- Brings torque into the last compound gear of a 6.4 N m servo.
- Datum: the fixed thrust face above the gear, z = 0, depths counted down.
- Driving pinion: 14 teeth of module 0.4, shift +0.2, 15.2 mm to one side, full teeth from 0.15 to 3.55 deep. Reduction 4.43:1.
- Output shaft: 8.6 mm across, 17.25 mm to the other side. The output wheel passes below, at 2.95 deep.
- Own pinion, on the same axis: 19 teeth of module 0.5, cut to 9.5 mm, root diameter 8.25 mm, from 0.15 to 2.55 deep.
- 2.6 N m at stall, both ways; up to 175 rpm, greased.
- 10,000 pieces a year.

At the pitch radius of 12.4 mm each tooth takes up to 210 N. Over a face of 2.4 mm that is 210 / (2.4 × 0.4 × 0.42) = 520 MPa at the root. Brass would yield, so the wheel is 16MnCr5: turned, broached, hobbed and case-hardened.

The ratio asks for 62 teeth, with a shift of -0.2 to suit the pinion. The tips are then 25.4 mm across and pass the output shaft with 0.23 mm to spare. The 2.4 mm thickness leaves 0.4 mm above the output wheel.

The hole follows the 19 teeth of its pinion and is pressed on tight in their roots: 8.2 mm inside against 8.25. Outside it is 10.2 mm, clear of the shortened tips, so a ring of small openings remains. The upper face is bevelled by 0.25 mm toward the teeth.

The model, in CadQuery:

```python
"""Third wheel. Its underside lies on z = 0, which is 2.55 deep in the brief; here z counts up."""

import math
import cadquery as cq

STEEL_WHEEL = (0.4, 62, -0.2, 0.02)
PINION_3 = (0.5, 19, 0, 0.02)
PRESSURE_ANGLE = 20
TOOTH_PRESS = 0.04  # a wheel's toothed hole is so much narrower than its pinion's teeth
BEVEL_H = 0.25  # the top face of each wheel falls by so much toward the tips of its teeth


def tip_d(gear):
    module, teeth, shift, _ = gear
    return module * (teeth + 2 + 2 * shift)


def bevel_d(gear):
    """A wheel's bevel begins just inside the roots."""
    return tip_d(gear) - 5.5 * gear[0]


EDGE = 0.2
WHEEL_3_H = 2.4
LARGE_HOLE = (8.2, 10.2)


def polar(radius, angle):
    return radius * math.cos(angle), radius * math.sin(angle)


def toothed(gear, outside_d, root_d=None, thinner=0):
    """The outline of a spur gear with involute teeth out to outside_d; the first gap lies on +x."""
    module, teeth, shift, backlash = gear
    alpha, pitch_r, pitch = math.radians(PRESSURE_ANGLE), module * teeth / 2, 2 * math.pi / teeth
    base_r, root_r = pitch_r * math.cos(alpha), root_d / 2 if root_d else pitch_r + module * (shift - 1.25)
    on_pitch = (module * (math.pi / 2 - 2 * shift * math.tan(alpha)) + backlash + thinner) / (2 * pitch_r)
    low, high = max(base_r, root_r + 0.3 * module), outside_d / 2

    def flank(r, gap, side):
        roll = math.acos(base_r / r)
        return polar(r, gap * pitch + side * (on_pitch + math.tan(roll) - roll - math.tan(alpha) + alpha))

    outline = cq.Workplane("XY").moveTo(*flank(high, 0, -1))
    for gap in range(teeth):
        outline = (
            outline
            .threePointArc(flank((low + high) / 2, gap, -1), flank(low, gap, -1))
            .threePointArc(polar(root_r, gap * pitch), flank(low, gap, 1))
            .threePointArc(flank((low + high) / 2, gap, 1), flank(high, gap, 1))
            .threePointArc(polar(high, (gap + 0.5) * pitch), flank(high, gap + 1, -1))
        )
    return outline.close()


def toothed_hole(pinion, diameters):
    """The hole in a wheel into which its pinion's shortened teeth are pressed."""
    inner_d, outer_d = diameters
    return toothed(pinion, outer_d, inner_d, TOOTH_PRESS)


def half_section(*points):
    """Half the section of a round piece, from (diameter, z) corners."""
    return cq.Workplane("XZ").polyline([(d / 2, z) for d, z in points]).close()


def wheel_rim(gear, height):
    """The rim of a wheel, from its chamfered underside up over its bevel."""
    d = tip_d(gear)
    return (d - 2 * EDGE, 0), (d, EDGE), (d, height - BEVEL_H), (bevel_d(gear), height)


gear = STEEL_WHEEL
height = WHEEL_3_H
pinion = PINION_3
hole = LARGE_HOLE

wheel = (
    half_section((0, 0), *wheel_rim(gear, height), (0, height))
    .revolve(360, (0, 0, 0), (0, 1, 0))
    .cut(toothed_hole(pinion, hole).extrude(height))
    .intersect(toothed(gear, tip_d(gear) + 0.04).extrude(height))
)

result = wheel
```
